- A removable hatch in the back of a robot's round body, for reaching the computer; it also holds the controls.
- Datum: robot's centre on the floor, y rearward, mm.
- It fills a U-shaped opening between painted shells of about 210 outside radius. Half widths: 52 at z 381, 85 at 417, 98 at 472, 103 at 800.
- A cap's rim begins above it at z 810.
- M4 threads in plane y 178 at x ±45, z 608 and 785.
- An emergency stop button for a 22 mm hole, with a nut 27 across flats, at z 745. A push button for a 16 mm hole at z 685. Both need a flat wall 3 thick. A palm may strike the stop with 100 N.
- A fan 60 square, holes 50 apart, blows outward at z 462 from plane y 191.
- 2,000 a year, visible to guests.

Guests see this face and fitters remove it often, so it is one painted ABS moulding with four screws sunk in wells. The wells reach in to the threads at y 178, and no bracket is needed.

The wall is 3 mm and follows a drum of radius 204, with a bevelled rim out to the shells. It leaves 0.4 to them and 1.5 under the cap.

A raised flat, 60 wide, at y 206 gives both buttons a true seat. They sit between the screw rows. A 100 N blow at the stop gives 100 × 40 × 137 / 177 / 255 = 12 MPa, taken as a flat strip less its hole.

Twelve slots of 22 × 3.5 let the fan's air out, and four bosses hold the fan behind them. The fan's face stands 8 to 10 off the wall. With open sides, about 240 × 8.5 = 2,000 mm² would lead back into the body, against 890 through the slots, and much of the air would only go round inside. So a square rib runs from the wall in to y 189, 2 past the fan's face. It is 61 inside, which leaves 61² − 60² = 121 mm² round the fan. It is 1.8 thick at the wall, 0.6 of the wall's own 3, to keep the sink mark faint, and thins to 1.4 at its edge. Its foot has no radius, which would thicken it again. Everything draws off to the rear; inside corners and the feet of bosses are rounded.

CAD program (CadQuery, mm):

```python
"""Back panel. The service hatch, with a raised flat for the stop button and the brake release, and the fan's slots"""

import math
import cadquery as cq

WALL, SEAM, DRAFT, FAR = 3, 0.4, 1, 600
BODY_ROWS = ((238, 236, 0), (213, 400, 1700), (208, 940, 0))
PANEL_GAP = 1.5
CORNER_R, ROOT_R = WALL / 2, 1  # inside corners of the mouldings: between walls, and at the foot of bosses and pockets
CORE_R, CORE_KNEE, CORE_LEAN = 204, 800, 1  # the drum that this panel and the cap above it lie on
CAP_SKIRT_Z = 810
HATCH = ((0, 400), (45, 408), (74, 435), (88, 480), (93, 550), (95, 650), (96, 800), (96, 950))  # half width, height
HATCH_RIM = ((0, 370), (52, 381), (85, 417), (98, 472), (101, 550), (102, 650), (103, 800), (103, 950))
BEVEL_EYE = (110, 590)  # distance from the axis and height of the point that the bevels aim at
SIDES = (1, -1)
CLEAR = {3: 3.4, 4: 4.5, 5: 5.5, 6: 6.6}
WELL_FLOOR = 2.5
HATCH_SEAT_Y, HATCH_SCREW_X, HATCH_SCREW_Z = 178, 45, (608, 785)
STOP_Z, RELEASE_Z, STOP_SEAT_Y, STOP_PAD_W, STOP_HOLE, RELEASE_HOLE = 745, 685, 206, 60, 22.3, 16.2
FAN_Z = 462
FAN_Y = 191
FAN_HOLES = 50
FAN_RIB, FAN_RIB_Y = (61, 1.4), 189  # inside width and thickness at its free edge, and where that edge lies
PILOT, BOSS_R = 2.3, 3.2  # for screws of 2.9 that cut their own thread


def corners(w, h):
    return [(s * w / 2, t * h / 2) for t in SIDES for s in SIDES]


HATCH_SEATS = [(s * HATCH_SCREW_X, HATCH_SEAT_Y, z) for z in HATCH_SCREW_Z for s in SIDES]
FAN_SEATS = [(x, FAN_Y, FAN_Z + z) for x, z in corners(FAN_HOLES, FAN_HOLES)]


def tan(angle):
    return math.tan(math.radians(angle))


def facing(y, z=0):
    """The upright plane at y that looks to the rear, with the product's x and z as its axes up to a mirror."""
    return cq.Workplane(cq.Plane((0, y, z), (-1, 0, 0), (0, 1, 0)))


def drum(rows, inset=0):
    """A turned body through rows; with an inset, the room inside it, which runs past both ends."""
    points, past = [(r - inset, z) for r, z, _ in rows], abs(inset)
    for end, inner, way in ((0, 1, -past), (-1, -2, past)):
        (r0, z0), (r1, z1) = points[end], points[inner]
        points[end] = (r0 + way * (r1 - r0) / (z1 - z0), z0 + way)
    profile = cq.Sketch().polygon([*points, (0, points[-1][1]), (0, points[0][1]), points[0]])
    for r, z, blend in rows[1:-1]:
        profile = profile.vertices(cq.selectors.NearestToPointSelector((r - inset, z, 0))).fillet(blend).reset()
    return cq.Workplane("XZ").placeSketch(profile).revolve(360, (0, 0, 0), (0, 1, 0))


def core(inset=0):
    r, low, top = CORE_R - inset, 300 - inset, 1020 - inset
    return (
        cq.Workplane("XZ")
        .polyline([(0, low), (r, low), (r, CORE_KNEE), (r - (top - CORE_KNEE) * tan(CORE_LEAN), top), (0, top)])
        .close()
        .revolve(360, (0, 0, 0), (0, 1, 0))
    )


def u_outline(half, grow=0):
    """The points of a U-shaped curve, from one upper end to the other."""
    points = [(-x, z) for x, z in half[:0:-1]] + list(half)
    if grow:
        edge = cq.Edge.makeSpline([cq.Vector(x, z, 0) for x, z in points])
        steps = [k / 40 for k in range(41)]
        grown = [edge.positionAt(t) + edge.tangentAt(t).cross(cq.Vector(0, 0, grow)) for t in steps]
        points = [(p.x, p.y) for p in grown]
    return points


def opening(grow=0):
    """The U-shaped opening between the side shells."""
    return facing(100).spline(u_outline(HATCH_RIM, grow)).close().extrude(200)


def recess(inset=0):
    """The hollow in that opening: its floor is the core, its bevelled rim a funnel that opens from an eye inside the body."""
    rays = []
    for x, z in HATCH:
        depth = math.sqrt(CORE_R**2 - x**2) - BEVEL_EYE[0]
        rays.append((x / depth, (z - BEVEL_EYE[1]) / depth))
    sections = []
    for depth in (12, 130):
        half = [(u * depth, BEVEL_EYE[1] + v * depth) for u, v in rays]
        sections.append(facing(BEVEL_EYE[0] + depth - inset).spline(u_outline(half)).close().val())
    return cq.Workplane(obj=cq.Solid.makeLoft(sections, True)).cut(core(inset))


def bosses(seats, radius, length, lift=0, taper=-DRAFT):
    """Round bosses that grow from their seats toward the wall."""
    end = radius - length * tan(taper)
    return cq.Workplane().newObject(
        [
            cq.Solid.makeCone(radius, end, length, cq.Vector(x, y + lift, z), cq.Vector(0, 1, 0))
            for x, y, z in seats
        ]
    )


def inside_corners(part, least=55):
    """The hollow edges along walls, at which the surface turns by `least` degrees or more."""
    body = part.solids().val()

    def hollow(edge):
        if edge.Length() <= 2 * WALL:
            return False
        middle = edge.positionAt(0.5)
        faces = edge.ancestors(body, "Face").Faces()
        n0, n1 = faces[0].normalAt(middle), faces[-1].normalAt(middle)
        if n0.cross(n1).Length <= math.sin(math.radians(least)):
            return False
        return body.isInside(middle + (n0 - n1) * 0.05)  # square to the bisector, only a hollow edge has material

    return part.edges().filter(hollow)


def boss_roots(part):
    return inside_corners(part).filter(lambda e: e.IsClosed())


def below(z):
    return cq.Workplane().box(FAR, FAR, z, centered=(True, True, False))


def button_pad(inset=0):
    width = STOP_PAD_W - 1.5 * inset
    return (
        cq.Workplane("XZ", origin=(0, STOP_SEAT_Y - inset, (STOP_Z + RELEASE_Z) / 2))
        .slot2D(STOP_Z - RELEASE_Z + width, width, 90)
        .extrude(7, taper=-15)
    )


def fan_rib():
    """A square rib round the fan that leads its air to the slots; it thickens toward the wall."""
    inside, thickness = FAN_RIB

    def block(grow, lean):
        sections = []
        for y in (FAN_RIB_Y, CORE_R):
            width = inside + 2 * (grow + (y - FAN_RIB_Y) * tan(lean))
            section = cq.Sketch().rect(width, width).vertices().fillet(ROOT_R + grow).reset()
            sections.append(section.moved(cq.Location(cq.Vector(0, 0, y - FAN_RIB_Y))))
        return facing(FAN_RIB_Y, FAN_Z).placeSketch(*sections).loft(ruled=True)

    return block(thickness, DRAFT).cut(block(0, -DRAFT)).intersect(core(WALL / 2))


panel = (
    opening(-SEAM)
    .intersect(drum(BODY_ROWS))
    .cut(recess())
    .cut(drum(BODY_ROWS, WALL).cut(recess(WALL)))
    .intersect(below(CAP_SKIRT_Z - PANEL_GAP))
    .union(button_pad().cut(core(WALL / 2)))
    .cut(button_pad(WALL))
)
panel = inside_corners(panel, 15).fillet(CORNER_R)

# Wells that sink M4 screws from the outside down to their seats, and the fan's bosses
panel = panel.union(
    core(WALL / 2).intersect(bosses(HATCH_SEATS, 6.5, 60).add(bosses(FAN_SEATS, BOSS_R, 20)))
)
panel = boss_roots(panel).fillet(ROOT_R)
panel = (
    panel.union(fan_rib())
    .cut(bosses(HATCH_SEATS, 4.4, 70, lift=WELL_FLOOR, taper=-0.6))
    .cut(bosses(HATCH_SEATS, CLEAR[4] / 2, 5, lift=-1))
    .cut(bosses(FAN_SEATS, PILOT / 2, 8.5, taper=0.5))
)
for z, d in ((STOP_Z, STOP_HOLE), (RELEASE_Z, RELEASE_HOLE)):  # IEC 60947-5-1, 22 and 16 mm
    panel = panel.cut(bosses([(0, STOP_SEAT_Y, z)], d / 2, WALL, lift=-WALL))

slots = facing(FAN_Y + 6, FAN_Z).rarray(25, 7, 2, 6).slot2D(22, 3.5).extrude(10, taper=-DRAFT)
result = panel.cut(slots)
```
